Behind a circular saw blade, a knife keeps the cut from closing and carries the blade's guard. The datum is the blade's centre, with y to the rear and z up.

1. The blade is 200 mm across, with a 1.8 mm body and a 2.8 mm kerf. EN 1870-19 asks for 3 to 8 mm between knife and teeth.
2. The knife is clamped between two flat plates that cover y = 112 to 152 and z = −40 to 11. Two M8 bolts pass through at y = 132, z = −27 and −2.
3. The guard pivots on an M6 bolt at y = 134, z = 118.
4. The table's opening ends at y = 159.
5. A push of 500 N towards the blade at the guard's pivot must not bend the knife for good.
6. Boards arrive slightly off line and must still find the knife.
7. We need 1,500 a year.

Thickness comes first: the knife must be thicker than the blade's body and thinner than the kerf, so it is 2 mm. At that thickness it should spring back from knocks, so it is cut by laser from hard spring steel strip and oiled.

The front edge is an arc of 105 mm radius about the blade's centre, which keeps 5 mm to the teeth all the way up. It is ground on both sides at 10 degrees to a 0.8 mm land, so a board that arrives off line is led on.

Just above the clamp the knife is about 48 mm wide. 500 N at the guard's pivot, 107 mm higher, gives 53.5 Nm on 2 × 48² / 6 = 768 mm³, or 70 MPa, far below what spring steel bears.

One 8.4 mm slot takes both M8 bolts. The guard's bolt has a 6.2 mm hole. The rear edge ends at y = 153, 6 mm inside the table's opening.

CAD program (OpenSCAD, mm):

```openscad
// Riving knife.

$fn = 96;

BLADE_D = 200;
KNIFE_T = 2;
KNIFE_BOLTS = [[132, -27], [132, -2]];
GUARD_PIVOT = [134, 118];
KNIFE_R = BLADE_D / 2 + 5;
KNIFE_LAND = 0.8;
KNIFE_BEVEL = 10;
eps = 0.01;

y = GUARD_PIVOT[0];
z = GUARD_PIVOT[1];

// a third number rounds that corner
corners = [
    [40, 0], [40, 97], [y - 8, z + 7], [y + 9, z + 7, 8],
    [153, 40, 60], [153, -42, 4], [110, -42, 4], [103, 0]
];

function xy(c) = [c[0], c[1]];
function unit(v) = v / norm(v);

// arc that rounds corner p between its neighbours a and b, clockwise
function corner_arc(a, p, b, r, steps = 24) =
    let (
        u = unit(a - p),
        v = unit(b - p),
        half = acos(u * v) / 2,
        centre = p + unit(u + v) * r / sin(half),
        start = p + u * r / tan(half) - centre,
        from = atan2(start[1], start[0]),
        sweep = 180 - 2 * half
    )
    [for (i = [0:steps])
        let (t = from - sweep * i / steps)
        centre + r * [cos(t), sin(t)]];

function rounded(cs) =
    let (n = len(cs))
    [for (i = [0:n - 1])
        let (c = cs[i])
        each len(c) == 3
            ? corner_arc(xy(cs[(i + n - 1) % n]), xy(c), xy(cs[(i + 1) % n]), c[2])
            : [c]];

module knife() {
    rotate([90, 0, 90])
        linear_extrude(KNIFE_T, center = true)
            difference() {
                polygon(rounded(corners));
                pivot_hole();
                bolt_slot();
            }
}

module pivot_hole() {
    translate(GUARD_PIVOT)
        circle(d = 6.2);
}

module bolt_slot() {
    translate([KNIFE_BOLTS[0][0], (-35 + 10) / 2])
        offset(r = 4.19)
            offset(delta = -4.19)
                square([2 * 4.2, 45], center = true);
}

// a bevel on each side leads the front edge into the kerf
module blade_space() {
    side = KNIFE_T / 2 + eps;
    bevel_r = KNIFE_R + (side - KNIFE_LAND / 2) / tan(KNIFE_BEVEL);
    rotate([0, 90, 0])
        rotate_extrude($fn = 720)
            polygon([
                [0, -side],
                [bevel_r, -side],
                [KNIFE_R, -KNIFE_LAND / 2],
                [KNIFE_R, KNIFE_LAND / 2],
                [bevel_r, side],
                [0, side]
            ]);
}

difference() {
    knife();
    blade_space();
}
```
